At the front end of a tile cutter's rail, something has to stop the carriage. The screw that holds the rail to its post is the natural anchor.

- The screw is an M8x40 socket screw with a 13 mm head. It goes down through the rail, which is 18 mm thick, into a thread that runs right through a 13 mm boss, with the hollow of the post below.
- The carriage brings a flat buffer, 13 mm wide, whose lower edge travels 5 mm above the rail's top.
- It must stop 6.5 mm short of the screw's axis.
- The user may shove with 200 N, many times a day.
- The screw's clamping force passes through the part.
- Wet grit.
- One per tool, 10,000 a year.

A plain steel ring under the screw's head does the job. The stopping point fixes its outside at 13 mm, the same as the head, so the buffer meets one continuous cylinder.

Height is a trade. The ring must rise past the buffer's lower edge at 5 mm, yet leave the screw enough thread. At 8 mm the buffer bears on about 3 mm of the ring, and 40 − 18 − 8 = 14 mm of screw enters the post, which fills the 13 mm thread and comes out 1 mm below it, into the hollow of the post.

The bore is 8.4 mm, a close clearance for M8. That leaves a 2.3 mm wall, thick enough to carry the clamping force and the knocks.

So short a ring is quickest to cold-head from C10C wire and pierce; zinc plating follows. Both outer rims have a 0.3 mm bevel, so either end can go down.

The model, in CadQuery:

```python
"""Stop sleeve."""

import cadquery as cq

EDGE = 0.3
SLEEVE_D, SLEEVE_BORE, SLEEVE_H = 13, 8.4, 8
SLEEVE_SECTION = [
    (SLEEVE_BORE / 2, 0),
    (SLEEVE_D / 2 - EDGE, 0),
    (SLEEVE_D / 2, EDGE),
    (SLEEVE_D / 2, SLEEVE_H - EDGE),
    (SLEEVE_D / 2 - EDGE, SLEEVE_H),
    (SLEEVE_BORE / 2, SLEEVE_H),
]

ring = (
    cq.Workplane("XZ")
    .polyline(SLEEVE_SECTION)
    .close()
    .revolve(360, (0, 0, 0), (0, 1, 0))
)

result = ring
```
